One a module, 100,000 a year: this conductor takes 400 A from a track inside a power module to a busbar whose underside is at z = 23 above the heat sink, held by an M5 screw at x = 0, y = 0 into a loose nut that reaches z = 21.8. The track's free area runs from x = -13.65 to -1.25 and y = -2.8 to 2.8 at z = 4.02, beside wires that begin at y = 4.7 and reach z = 6.1. The case is lowered over the part afterwards: its roof is at z = 15.2, with a 13.4 wide slot and guides at y = 7.15 and 8.25, its top is at z = 22, and the nut goes in last; the bar may pull up with 100 N, which the joint at the track should be spared.

The strap must pass the case upright and still cover the nut, so it is 1 mm ETP copper, soldered standing and folded last. A progressive die cuts and bends it, and nickel plating protects the contact.

The foot is 11 wide, centred at x = -7.45 on the track. Its leg widens into a body reaching the screw's line, so the current can cross over. A step at z = 9 clears the wires by 2.4 and bends before a pull reaches the solder in full.

Shoulders 16 wide stop 0.1 under the roof. They overlap it by 1.3 on each side, so 100 N gives 38.5 MPa. Above them the strap is 12.5 wide.

At the fold it narrows to 10, which carries 40 A/mm² and takes about 10 x 1² / 4 x 240 = 600 N mm to bend; the full width would take 750. The pad has a 6.2 hole for the screw.

The model, in CadQuery:

```python
"""Negative terminal."""

import cadquery as cq

WIDTH = 45
DECK_Z = 17
BLOCK_Z = 22
WALL = 1.8
ROOF_Z = DECK_Z - WALL
BASE_T = 3
BOW = 0.1
FOIL_T = 0.3
CERAMIC_T = 0.32
BASE_SOLDER, FOOT_SOLDER = 0.2, 0.1  # under the substrates, and under the feet of terminals and links
CERAMIC_L = 31.5
CERAMIC_X = 16
BORDER = 1
LAND = 0.4
TONGUE_L = 12.4
TONGUE_W = 5.6
COPPER_L = CERAMIC_L - 2 * BORDER
COPPER_X = CERAMIC_X - COPPER_L / 2
BACKING_Z = BASE_T - BOW + BASE_SOLDER
CERAMIC_Z = BACKING_Z + FOIL_T
FOIL_Z = CERAMIC_Z + CERAMIC_T
TRACK_Z = FOIL_Z + FOIL_T
SOLE_Z = TRACK_Z + FOOT_SOLDER
PITCH, STRAP_W, STRAP_T = 23, 12.5, 1
PAD_END, PAD_R, PAD_HOLE = -8, 1, 6.2
NECK_W, NECK_Y, NECK_Z = 10, 5.4, 20.5
RISER_Y = 7.7
BODY_W, LIFT = 16, 0.1  # over the shoulders, and their play under the roof, which lets the case seat on its ledge
STOP_Z = ROOF_Z - LIFT
LEG_Y, STEP_Z, HIP_Z, FOOT_W = 3, 9, 12.5, 11  # relief step and foot
NEGATIVE_FOOT_X = -COPPER_X - TONGUE_L / 2

FOOT_Z, PAD_Z = SOLE_Z + STRAP_T / 2, BLOCK_Z + STRAP_T / 2
KNEE_Z = (FOOT_Z + STEP_Z) / 2
foot_x = NEGATIVE_FOOT_X
top = BLOCK_Z + STRAP_T

# The edge view of the strip, bent at an inside radius of one thickness
inner, bend, outer = STRAP_T, 1.5 * STRAP_T, 2 * STRAP_T
strap = (
    cq.Workplane("YZ")
    .moveTo(LAND - TONGUE_W / 2, SOLE_Z)
    .hLineTo(LEG_Y - bend)
    .tangentArcPoint((outer, outer))
    .vLineTo(STEP_Z - bend)
    .tangentArcPoint((inner, inner))
    .hLineTo(RISER_Y - bend)
    .tangentArcPoint((outer, outer))
    .vLineTo(PAD_Z - bend)
    .tangentArcPoint((-outer, outer))
    .hLineTo(PAD_END)
    .vLine(-STRAP_T)
    .hLineTo(RISER_Y - bend)
    .tangentArcPoint((inner, -inner))
    .vLineTo(STEP_Z + bend)
    .tangentArcPoint((-inner, -inner))
    .hLineTo(LEG_Y + bend)
    .tangentArcPoint((-outer, -outer))
    .vLineTo(FOOT_Z + bend)
    .tangentArcPoint((-inner, -inner))
    .hLineTo(LAND - TONGUE_W / 2)
    .close()
    .extrude(PITCH, both=True)
)

# The front view: foot, shoulders and strap
front = (
    cq.Workplane("XZ")
    .moveTo(foot_x, HIP_Z / 2)
    .rect(FOOT_W, HIP_Z)
    .extrude(WIDTH, both=True)
    .moveTo(0, (KNEE_Z + STOP_Z) / 2)
    .rect(BODY_W, STOP_Z - KNEE_Z)
    .extrude(WIDTH, both=True)
    .moveTo(0, KNEE_Z + top / 2)
    .rect(STRAP_W, top)
    .extrude(WIDTH, both=True)
)
strap = strap.intersect(front).edges("|Z").edges("<Y").fillet(PAD_R)

# The pad's hole and the neck
cutouts = (
    cq.Workplane("XY", origin=(0, 0, NECK_Z))
    .circle(PAD_HOLE / 2)
    .pushPoints([(x, NECK_Y + RISER_Y / 2) for x in (-STRAP_W / 2, STRAP_W / 2)])
    .rect(STRAP_W - NECK_W, RISER_Y)
    .extrude(top - NECK_Z)
)

result = strap.cut(cutouts)
```
